- A farmer turns this cap off by hand to drain a drone's spray tank and take out its strainer.
- Datum: lower end of the outlet pipe; z up.
- Pipe: outside thread M30 x 1.5, from z 2 to z 12. Below the thread its end is plain, 28 mm across, with a bore of 21.8 mm.
- Gasket: 21 x 28.5 mm, 2 mm thick, to be squeezed to 1.6 against the pipe's end. That takes about 500 N (estimate).
- Strainer: its tubular foot, 19 mm across, stands at z -1.6 and must be held up there.
- Pressure: up to 1 bar.
- Crop chemicals, wet gloves, mud.
- 20,000 a year.

Gasket and strainer end on the same plane, z -1.6, so one flat floor serves both: screwing the cap home seals the pipe and lifts the strainer into place.

I mould it in PP-GF30, which stands up to the chemicals, and cut the thread afterwards. That spares a mould that unscrews itself.

Pressure adds 0.1 x 638 = 64 N to the gasket's 500. About 8 mm of thread engages fully; over π x 28.5 x 8 x 0.6 = 430 mm² that is 1.3 MPa of shear, which leaves a wide margin for long-term creep.

The floor is 3 mm thick, and the wall outside the thread tapers from 2.9 mm at the mouth to 2.7 mm at the thread's lower end. Twelve ribs bring the grip to about 40 mm across for wet gloves. A chamfer at the mouth helps the thread to start.

CAD program (CadQuery, mm):

```python
"""Drain cap. Comes off by hand: the tank drains, and the strainer drops out with it.
The origin lies on the pipe's axis, 33 mm above the pipe's lower end; z up."""

import cadquery as cq

RIB_DRAFT = 0.6
LEAD_IN = 0.5
SEAL_T = 1.6
PIPE_PITCH = 1.5
DRAIN_END = 33
UNION_D = 30

DRAIN_THREAD = (12 - DRAIN_END, 2 - DRAIN_END)


def drain_cap_moulding():
    r, core, mouth, floor = UNION_D / 2, (UNION_D - PIPE_PITCH) / 2, DRAIN_THREAD[0], -DRAIN_END - SEAL_T
    piece = (
        cq.Workplane("XZ")
        .polyline([(0, floor), (core - 0.06, floor), (core + 0.06, mouth - 1.2), (r + LEAD_IN, mouth), (r + 2.9, mouth), (r + 2.6, floor - 3), (0, floor - 3)])
        .close()
        .revolve(360, (0, 0), (0, 1))
        .faces("<Z")
        .edges()
        .fillet(1.5)
    )
    ribs = (
        cq.Workplane("XY", origin=(0, 0, mouth))
        .polarArray(r + 3.4, 0, 360, 12)
        .rect(2.8, 3)
        .extrude(floor - 1 - mouth, taper=RIB_DRAFT)
    )
    return piece.union(ribs)


thread = (
    cq.Workplane("XY", origin=(0, 0, DRAIN_THREAD[0]))
    .circle(UNION_D / 2)
    .extrude(DRAIN_THREAD[1] - DRAIN_THREAD[0])
)

result = drain_cap_moulding().cut(thread)
```
